Four of these draw the ends of a heater mat together round a 203.2 ±0.8 mm vessel. One end stays on a 3 mm rivet between two flat washers; the other is hooked and unhooked by finger.

Take the rivet's axis as datum. The hook's throat is 38.3 mm away with the mat empty, and 43 to 48 mm away on the vessel. With the mat empty, the middle of the throat's height is 2.4 mm above the lower washer's top face, taken at the rivet's axis. The hook has a neck 3 mm wide, a throat 2.8 mm high and a head measuring 7.5 × 7.2 mm in plan; the head's far edge is 6.7 mm beyond the throat. The washers slope down 12° from the level of the gap.

The mat's ends are 25 mm apart when empty, with the rivet 9 mm behind its edge. On the vessel, the wall's crown in mid-gap is 1.1 mm above the lower washer's top face, taken at the rivet's axis. Nothing may rise more than 15 mm above the wall. Each should pull 6 to 12 N when fitted and never over 20 N while hooking. Condensation is normal. Yearly need: 8,000.

A soft rate is what keeps both pulls in range. I use 17 close coils of 1 mm stainless spring wire on a 9 mm mean diameter: 70,000 / (8 × 9³ × 17) = 0.7 N/mm. With 4.5 N of initial tension that gives about 8 to 11 N fitted, and 16 N while the loop clears the head on the largest vessel.

The coils are 18 mm long, so they fit in the 25 mm gap. Both ends leave from the coils' lower edge, because coils centred on the line of pull would foul the wall. The price is a higher twist on the coils' far side and a softer pull than the sum gives, so pull and set must be tested.

The hook end is a round loop, 8 mm inside, that drops over the head; it dips 5° towards the throat. A 13 mm leg slopes down 12° to match the washers and ends in an eye of 3.2 mm bore. A CNC wire former makes it all in one run, followed by stress relief.

The part in CadQuery (millimetres):

```python
"""Spring. A round side loop for the hook, close coils, and a leg with a closed eye for the rivet.

The origin is not the rivet's axis: it is the wire's centre where the loop meets the first coil, at the coils' lower edge.
x runs along the coils towards the eye, and z away from the wall. The rivet's axis passes through the eye's centre at x = 29.9, y = 0, z = -2.8.
"""

from math import asin, cos, degrees, radians, sin, sqrt
import cadquery as cq

BORE_R = 100.5
GAP = 25
SHEET = 0.75
BOND_R = BORE_R + SHEET
OUTER_R = BOND_R + SHEET
HOOK_INSET, SPRING_INSET = 7, 9
SQUEEZE = 0.1  # into each face under a rivet
NECK_W = 3
NECK_L = 1.7
HOOK_T = 0.8
THROAT_R = 1.4
WIRE_D, COIL_R, COILS = 1, 4.5, 17
LOOP_ARC, LOOP_DIP = 325, 5  # a full round loop of the coils' size, 8 inside, which drops over the hook's head
EYE_R, EYE_ARC = 2.1, 305
PRELOAD = 0.2  # the free spring is this much too short for the empty blanket
WASHER_T = 0.5
SEAT_R = OUTER_R - SQUEEZE
EDGE_A = degrees(asin(GAP / 2 / OUTER_R))
HOOK_A = -EDGE_A - degrees(HOOK_INSET / OUTER_R)
SPRING_A = EDGE_A + degrees(SPRING_INSET / OUTER_R)


def on_mat(angle, y, radius):
    """A place round the mat's axis, with z outward."""
    return cq.Location((0, 0, 0), (0, 1, 0), angle) * cq.Location((0, y, radius))


def position(place):
    return cq.Vector(*place.toTuple()[0])


THROAT = position(on_mat(HOOK_A, 0, SEAT_R) * cq.Location((NECK_L, 0, HOOK_T + THROAT_R))) + cq.Vector(THROAT_R, 0, 0)
EYE = position(on_mat(SPRING_A, 0, SEAT_R + WASHER_T + WIRE_D / 2))
COIL_X = THROAT.x + sqrt((COIL_R - WIRE_D / 2) ** 2 - (NECK_W / 2) ** 2) + COIL_R + PRELOAD
LEG = (EYE.x - COIL_X - COILS * WIRE_D) / cos(radians(SPRING_A))


def on_circle(x, radius, angle):
    """A point on a circle whose centre is at x on the local x axis."""
    return x + radius * cos(radians(angle)), radius * sin(radians(angle))


def strand(path, d):
    start = cq.Plane(origin=path.startPoint(), normal=path.tangentAt(0))
    return cq.Workplane(start).circle(d / 2).sweep(cq.Workplane(obj=path), transition="transformed")


def spring_loop():
    """From the wire's tip, round the hook, to the first coil."""
    return (
        cq.Workplane(cq.Plane(cq.Location((0, 0, 0), (0, 1, 0), -LOOP_DIP)))
        .moveTo(*on_circle(-COIL_R, COIL_R, LOOP_ARC))
        .threePointArc(on_circle(-COIL_R, COIL_R, LOOP_ARC / 2), (0, 0))
        .val()
    )


loop = spring_loop()
turn = cq.Wire.makeHelix(WIRE_D, WIRE_D, COIL_R, lefthand=True)
coils = [
    turn.moved(cq.Location((k * WIRE_D, 0, COIL_R), (0, 1, 0), 90)).Edges()[0]
    for k in range(COILS)
]
leg = (
    cq.Workplane(cq.Plane(cq.Location((COILS * WIRE_D, 0, 0), (0, 1, 0), SPRING_A)))
    .moveTo(0, 0)
    .threePointArc(on_circle(EYE_R, EYE_R, 225), (EYE_R, -EYE_R))
    .lineTo(LEG, -EYE_R)
    .threePointArc(on_circle(LEG, EYE_R, EYE_ARC / 2 - 90), on_circle(LEG, EYE_R, EYE_ARC - 90))
    .wire()
    .val()
)

result = strand(cq.Wire.assembleEdges([loop, *coils, *leg.Edges()]), WIRE_D)
```
